- Carries heat from the back of a motor controller's circuit board to an aluminium cold plate, and insulates one from the other.
- Board: 37 x 96 mm, flat back with live copper.
- Plate: flat, larger than the board all round.
- The gap between them is held at 1.5 mm.
- Four 2.2 mm screws cross the gap, 15 mm either side of the board's centre and 44.5 mm towards each end.
- Potting resin must reach the board's edges and the screws.
- Heat: allow 20 W (an estimate).
- The board is thin and must not be bent by the pad.
- 1,500 a year.

Only a soft material can fill a 1.5 mm gap over solder bumps without bending the board, so I take gap-filling silicone sheet, adhesive on both faces. It also insulates.

- A 2 mm sheet is squeezed by 0.5 mm, or 25 %, which keeps it in touch over the whole area.
- At 26 x 74 mm, it lies 5.5 mm inside the board's long edges and 11 mm inside its ends. It needs that room: silicone keeps its volume, so at 1.5 mm it covers a third more area and spreads to about 35 x 83 mm at most. That is still 1 mm inside the board's long edges and about 2 mm short of the screws, so the resin reaches both. A pad of 35 x 82 mm would spread by nearly 4 mm all round on average, run over the board's long edges, reach the screws and keep the resin out.
- With an ordinary grade of 2 W/mK, 20 W through 1.5 mm and the 2,570 mm² that the pad covers when squeezed costs about 6 K.
- The corners are rounded to 2 mm, so they don't lift when the backing is peeled off.

A steel-rule die cuts the outline in one stroke and costs little.

CAD program (build123d, mm):

```python
"""Thermal pad."""

from build123d import *

BOARD_W = 37
BOARD_L = 96
THERMAL_T = 2


def outline(corners, holes=(), cuts=()):
    """A face from corners (x, y) or (x, y, radius), less round holes (x, y, d) and other faces."""
    if sum(a[0] * b[1] - b[0] * a[1] for a, b in zip(corners, [*corners[1:], corners[0]])) < 0:
        corners = corners[::-1]
    with BuildSketch() as sketch:
        Polygon(*[c[:2] for c in corners], align=None)
        for x, y, radius in [c for c in corners if len(c) > 2 and c[2]]:
            fillet(sketch.vertices().sort_by_distance((x, y, 0))[0], radius)
        for x, y, d in holes:
            with Locations((x, y)):
                Circle(d / 2, mode=Mode.SUBTRACT)
        for cut in cuts:
            add(cut, mode=Mode.SUBTRACT)
    return sketch.face()


def oblong(x0, x1, y0, y1, radius=0):
    return [(x0, y0, radius), (x1, y0, radius), (x1, y1, radius), (x0, y1, radius)]


def thermal_face():
    """Cut well inside the board: squeezed to 1.5, it spreads to about 35 x 83 at most, clear of the screws."""
    return outline(oblong(5.5 - BOARD_W / 2, BOARD_W / 2 - 5.5, 11 - BOARD_L / 2, BOARD_L / 2 - 11, 2))


face = thermal_face()
t = THERMAL_T

with BuildPart() as sheet:
    extrude(face, t, dir=(0, 0, 1))

result = sheet.part
```
